Air pressure bends the door of a vacuum oven inward. Two level ribs and two upright ones stiffen its 6 mm plate of stainless 304 round a window. This is a level rib; datum: the door's middle and the plate's outer face.
- It stands on the plate, 198 mm above or below the middle.
- The air's 51 kN acts inside a seal line 762 mm wide and 660 mm high. Take a quarter per rib, spread over 762 mm.
- Allowed: two thirds of the hot proof stress, at up to 220 °C.
- The upright ribs, 4.76 mm thick and 100 mm high, cross 198 mm left and right. There they are cut away for 50 mm from the plate up.
- At both ends, 390 mm from the middle, it meets an edge rib 37 mm high.
- M4 tie rods for insulation cross 261.4 mm left and right, 20 mm above the plate.
- The door's cover leaves 112 mm of height.
- 300 a year.

Depth is the cheapest stiffness here, so the rib is a bar on edge, laser-cut from 4.76 mm stainless 304 and welded to the plate of the same steel.

It is 780 mm long and 100 mm high, which leaves 12 mm under the cover. Together with a strip of the plate about 200 mm wide, its section modulus is roughly 15 400 mm³. A quarter of the air's force then gives 12 700 N x 762 / 8 / 15 400 = 79 MPa, just under the 82 MPa I allow for hot 304.

Bending fades toward the seal line, so beyond 228 mm from the middle the rib tapers to 30 mm. Its ends then lie fully against the edge ribs.

Two slots, 5 mm wide and open at the top, let the upright ribs drop in. They take half the depth, so the welds at the crossings must carry the load past the cut. These are the welds to inspect.

Two 5 mm holes pass the tie rods.

The part in FreeCAD (millimetres):

```python
"""Door cross rib. The origin is the middle of its foot on the plate, 198 mm above or below the door's middle; z points out from the plate."""

import FreeCAD as App
import Part
from FreeCAD import Vector


def pair(half):
    return (-half, half)


DOOR_RIB_AT = 198
DOOR_RIB_H = 100
DOOR_RIB_END = 30
DOOR_RIB_T = 4.76
CROSS_RIB_L = 780
DOOR_WOOL = 122
ROD_UPS = (20, 30)
WOOL_AT = DOOR_RIB_AT + (DOOR_RIB_T + DOOR_WOOL) / 2
length = CROSS_RIB_L
slot_from = DOOR_RIB_H
rod = ROD_UPS[0]

shoulder = DOOR_RIB_AT + 30
outline = [
    (-length / 2, 0),
    (length / 2, 0),
    (length / 2, DOOR_RIB_END),
    (shoulder, DOOR_RIB_H),
    (-shoulder, DOOR_RIB_H),
    (-length / 2, DOOR_RIB_END),
]
points = [Vector(x, -DOOR_RIB_T / 2, z) for x, z in outline]
profile = Part.Face(Part.makePolygon(points + points[:1]))
rib = profile.extrude(Vector(0, DOOR_RIB_T, 0))

slot_w = DOOR_RIB_T + 0.24
slot_h = DOOR_RIB_H + 0.2
cutters = []
for x in pair(DOOR_RIB_AT):
    corner = Vector(x - slot_w / 2, -DOOR_RIB_T, slot_from - slot_h / 2)
    cutters.append(Part.makeBox(slot_w, 2 * DOOR_RIB_T, slot_h, corner))
for x in pair(WOOL_AT):
    cutters.append(Part.makeCylinder(2.5, 2 * DOOR_RIB_T, Vector(x, -DOOR_RIB_T, rod), Vector(0, 1, 0)))

result = rib.cut(cutters)
Part.show(result)
```
